- Closes the motor end of a linear stage's body and centres a NEMA 23 motor on the drive screw.
- Datum: body's centre plane and underside; depth from the body's end face.
- Body end: 125 wide, M5 threads at (±36, 6.5) and (±49.5, 23), 4 mm pins standing out 5 at (±37, 23.5).
- Screw axis: 33 up.
- Motor: 38.1 spigot, four M5 screws on a 47.14 square, shaft 21 long, whose tip must lie 11 inside the body. An adapter plate, 85 square, with a 38.12 spigot 2 long and screws on the same square, may sit here instead.
- A coupling, 32 across, sticks out 1 from the body.
- A cover rests 69 up, held by two M4 screws at ±45, 5 from the body's end.
- Load: 4.5 N m of motor torque and a 4 kg motor.
- Quantity: 1,000 a year, for dry indoor use.

The shaft fixes the thickness: 21 long with its tip 11 inside leaves 10. I mill the plate from 6061-T6, 125 x 69, and anodise it.

The motor's position depends on the pins, so the pilot bore and pin holes are cut in one set-up. One pin has a round hole and the other a slot 5 long, so the plate locates without fighting the pins' spacing. The pilot is 38.16, which gives a 38.1 spigot 0.06 of play. It goes right through, so the coupling can reach into it.

The four body screws sink 5.3 into counterbores, because the adapter covers the lower pair. Four M5 threads run through the plate for the motor. Two M4 threads, 9.5 deep, enter the top edge at mid-thickness for the cover.

The part in FreeCAD (millimetres):

```python
"""Motor end plate."""

from math import radians, tan

import FreeCAD as App
import Part
from FreeCAD import Vector


def grid(xs, ys):
    return [(x, y) for x in xs for y in ys]


def both(size):
    """Two places, size apart, about the middle."""
    return (-size / 2, size / 2)


def square(side):
    return grid(both(side), both(side))


PITCH = {3: 0.5, 4: 0.7, 5: 0.8, 6: 1.0}
CLEARANCE = {3: 3.4, 4: 4.5, 5: 5.5, 6: 6.6}
COUNTERBORE = {3: 6, 4: 8, 5: 9.5, 6: 10.4}
DRILL_POINT = 140
RUN_OUT = 2  # pitches of drilled hole under a blind thread
REAM_STOCK, REAM_RUN_OUT = 0.2, 0.5
LEAD_IN, EDGE_BREAK = 0.5, 0.4
BODY_W = 125
PLATE_T, PLATE_H = 10, 69
BEVEL_W, BEVEL_H = 5, 6
AXIS_H = 33
END_SCREWS = grid(both(72), [6.5]) + grid(both(99), [23])  # M5 threads for the end plates
DOWELS = grid(both(74), [23.5])
DOWEL_D = 4
DOWEL_ROOM = 6
DOWEL_SLIP = 4.02
DOWEL_SLOT_L = 5  # a dowel that locates one way only stands in a slot
M5_SINK = 5.3  # depth of the counterbores for M5 heads
COVER_SCREW_SPAN, COVER_THREAD = 90, 9.5
NEMA23_SPIGOT = 38.1
PILOT_PLAY = 0.06
NEMA23_PILOT, NEMA23_SQUARE = round(NEMA23_SPIGOT + PILOT_PLAY, 2), 47.14  # NEMA 23 face on the end plate
UP, DOWN = Vector(0, 0, 1), Vector(0, 0, -1)


def tap_drill(size):
    return round(size - PITCH[size], 1)


def drill_depth(size, thread):
    return thread + RUN_OUT * PITCH[size]


def point_length(d):
    return d / 2 / tan(radians(DRILL_POINT / 2))


# Each kind of hole is a list of tools that start at a point and go in along a direction.
def hole(d, depth, start, direction):
    return [Part.makeCylinder(d / 2, depth, start, direction)]


def blind_hole(d, depth, start, direction):
    point = Part.makeCone(d / 2, 0, point_length(d), start + direction * depth, direction)
    return hole(d, depth, start, direction) + [point]


def lead_in(d, start, direction, size=LEAD_IN):
    return [Part.makeCone(d / 2 + size, d / 2, size, start, direction)]


def tapped_hole(size, thread, start, direction):
    return hole(size, thread, start, direction) + blind_hole(
        tap_drill(size), drill_depth(size, thread), start, direction
    )


def dowel_hole(d, depth, start, direction):
    return (
        hole(d, depth, start, direction)
        + blind_hole(DOWEL_D - REAM_STOCK, depth + REAM_RUN_OUT, start, direction)
        + lead_in(d, start, direction, EDGE_BREAK)
    )


def screw_hole(size, sink, through, start, direction):
    return hole(CLEARANCE[size], through, start, direction) + hole(COUNTERBORE[size], sink, start, direction)


def cut_all(shape, tools):
    for tool in tools:
        shape = shape.cut(tool)
    return shape


def at_height(points, z):
    return [Vector(x, y, z) for x, y in points]


def mirrored(half):
    """A closed outline, counter-clockwise, from its right half."""
    return half + [(-x, y) for x, y in reversed(half)]


END_PLATE_OUTLINE = mirrored([(BODY_W / 2 - BEVEL_W, 0), (BODY_W / 2, BEVEL_H), (BODY_W / 2, PLATE_H)])
NEMA23_HOLES = [(x, AXIS_H + y) for x, y in square(NEMA23_SQUARE)]


def plate(outline, thickness):
    """A plate on z = 0 with the edges of both faces broken."""
    points = at_height(outline, 0)
    blank = Part.Face(Part.makePolygon(points + points[:1])).extrude(Vector(0, 0, thickness))
    edges = [e for e in blank.Edges if abs(e.Vertexes[0].Z - e.Vertexes[1].Z) < 1e-6]
    return blank.makeChamfer(EDGE_BREAK, edges)


def slot(length, width, depth, centre):
    """A slot along x, from its centre upwards."""
    r = width / 2
    c = length / 2 - r
    a, b = centre + Vector(-c, -r, 0), centre + Vector(c, -r, 0)
    d, e = centre + Vector(c, r, 0), centre + Vector(-c, r, 0)
    wire = Part.Wire([
        Part.LineSegment(a, b).toShape(),
        Part.Arc(b, centre + Vector(c + r, 0, 0), d).toShape(),
        Part.LineSegment(d, e).toShape(),
        Part.Arc(e, centre + Vector(-c - r, 0, 0), a).toShape(),
    ])
    return Part.Face(wire).extrude(Vector(0, 0, depth))


def make_far_end_plate():
    """z = 0 is the face on the base, y the height."""
    end_plate = plate(END_PLATE_OUTLINE, PLATE_T)
    round_dowel, slot_dowel = at_height(DOWELS, 0)

    end_plate = end_plate.cut(slot(DOWEL_SLOT_L, DOWEL_SLIP, DOWEL_ROOM, slot_dowel))
    rim = [
        e for e in end_plate.Edges
        if abs(e.CenterOfMass.z) < 1e-6 and (e.CenterOfMass - slot_dowel).Length < DOWEL_SLOT_L
    ]
    end_plate = end_plate.makeChamfer(EDGE_BREAK, rim)

    tools = []
    for p in at_height(END_SCREWS, PLATE_T):
        tools += screw_hole(5, M5_SINK, PLATE_T, p, DOWN)
    tools += dowel_hole(DOWEL_SLIP, DOWEL_ROOM, round_dowel, UP)
    for x in both(COVER_SCREW_SPAN):
        tools += tapped_hole(4, COVER_THREAD, Vector(x, PLATE_H, PLATE_T / 2), Vector(0, -1, 0))
    return cut_all(end_plate, tools)


# NEMA 23 pilot and threads
pilot_top, pilot_bottom = Vector(0, AXIS_H, PLATE_T), Vector(0, AXIS_H, 0)
tools = hole(NEMA23_PILOT, PLATE_T, pilot_top, DOWN)
tools += lead_in(NEMA23_PILOT, pilot_top, DOWN)
tools += lead_in(NEMA23_PILOT, pilot_bottom, UP)
for p in at_height(NEMA23_HOLES, PLATE_T):
    tools += hole(5, PLATE_T, p, DOWN)

result = cut_all(make_far_end_plate(), tools).removeSplitter()
Part.show(result)
```
